Fuel that splashes up from a lantern's tank must be kept from the bearings of the wick shaft, yet air has to follow as the flame uses 12 ml an hour. The part closes the burner foot's 18.5 mm bore from above, on a ledge inside a 26 mm recess, and holds a flat wick tube of 17.6 x 3.1 mm upright on the axis; toothed wheels beside the tube come down to 0.9 mm above the ledge, and the burner's cover has its own air hole on the other side of the tube, 8 mm from the axis. It works at up to 150 °C beside brass parts, and 20,000 are needed a year.

A flat disc is enough. It is 0.5 mm brass sheet, which leaves 0.4 mm below the wheels and can be brazed to foot and tube; soft solder has no place in a burner this hot. The disc is 25.9 mm across, and its slot is 17.7 x 3.2 mm, so both joints have 0.05 mm all round for the braze.

The air hole is 1 mm across. At 12 ml an hour, 3.3 mm³ of air passes each second, at about 4 mm/s, so a larger hole would only let more fuel up. I place it 8 mm from the axis, inside the foot's bore and on the opposite side of the tube from the cover's hole. A splash then has no straight way out. Disc, slot and hole are pierced and blanked at one stroke.

The model, in FreeCAD:

```python
"""Burner floor."""

import FreeCAD as App
import Part
from FreeCAD import Vector

SHEET = 0.5
LAP = 0.05  # solder gap
WICK_W = 16
WICK_T = 2
VENT_D = 1
VENT_OUT = 8
FLOOR_R = 13
TUBE_W, TUBE_T = WICK_W + 0.6 + 2 * SHEET, WICK_T + 0.1 + 2 * SHEET
TUBE_SEAT = TUBE_W + 2 * LAP, TUBE_T + 2 * LAP, 2 * SHEET + LAP


def tube_and_vent(vent_y):
    width, thickness, radius = TUBE_SEAT
    tube = Part.makeBox(width, thickness, SHEET, Vector(-width / 2, -thickness / 2, 0))
    corners = [e for e in tube.Edges if abs(e.tangentAt(e.FirstParameter).z) > 0.5]
    tube = tube.makeFillet(radius, corners)
    vent = Part.makeCylinder(VENT_D / 2, SHEET, Vector(0, vent_y, 0))
    return [tube, vent]


# Keeps splashes from the shaft's bearings
floor = Part.makeCylinder(FLOOR_R - LAP, SHEET).cut(tube_and_vent(VENT_OUT))

result = floor
Part.show(result)
```
